- Lowest cross member of a tractor implement's headstock. It ties the frame wheels, the linkage and the guides of a sliding toolbar together.
- Positions along it, from its middle: wheel forks clamped at ±1,220 mm, each 302 mm wide; frame posts, 100 mm square, on top at ±950; guide ears at ±190 and ±770; lower hitch plates at ±396 and ±479; upper hitch plates at ±35; a pump plate 150 mm wide and a sensor arm at the middle; shelf posts clamped at −1,600 and −1,035, with feet 66 mm wide. A plate closes each end.
- Axis 820 mm above the soil.
- Loads: up to 12 kN upward at one wheel when the machine is set down hard; up to 21 kN rearward at one guide ear, with the toolbar at the end of its stroke.
- Outdoors, mud and washing.
- No longer than 3.8 m. 150 a year.

The wheels set the section. With 12 kN at 1,220 mm, and the outer hitch plate as the nearest firm support at 486 mm, the beam sees 12 × 0.734 = 8.8 kN m, if I ignore the help of the posts. Load comes from below at the wheels and from behind at the ears, so I want equal strength both ways: a square tube. At 120 x 120 x 6 mm in S355 the section modulus is about 95 cm³ and the stress 93 MPa, which leaves room for shock and for welds. Its flat faces suit welded plates and clamped forks alike.

It is sawn square to 3,430 mm. The half length of 1,715 mm carries it 82 mm past the outer shelf foot, so that clamp sits on full tube. I drill nothing: forks and shelf are clamped round it and the rest is welded on, so the walls stay whole where they work hardest.

The part in FreeCAD (millimetres):

```python
"""Wheel beam. It runs along x from its left end at x = 0, so the middle, from which the brief measures, is at x = 1715."""

import FreeCAD as App
import Part
from FreeCAD import Vector

BEAM_TUBE = (120, 120, 6, 10)
BEAM_LENGTH = 3430


def rounded_bar(w, h, r, length):
    """A bar along x from x = 0, centred on the axis, with its long edges rounded."""
    bar = Part.makeBox(length, w, h, Vector(0, -w / 2, -h / 2))
    long_edges = [e for e in bar.Edges if e.BoundBox.XLength > length / 2]
    return bar.makeFillet(r, long_edges)


def hollow(w, h, wall, r, length):
    """A rectangular tube along x."""
    outside = rounded_bar(w, h, r, length)
    inside = rounded_bar(w - 2 * wall, h - 2 * wall, r - wall, length)
    return outside.cut(inside)


beam = hollow(*BEAM_TUBE, BEAM_LENGTH)

result = beam
Part.show(result)
```
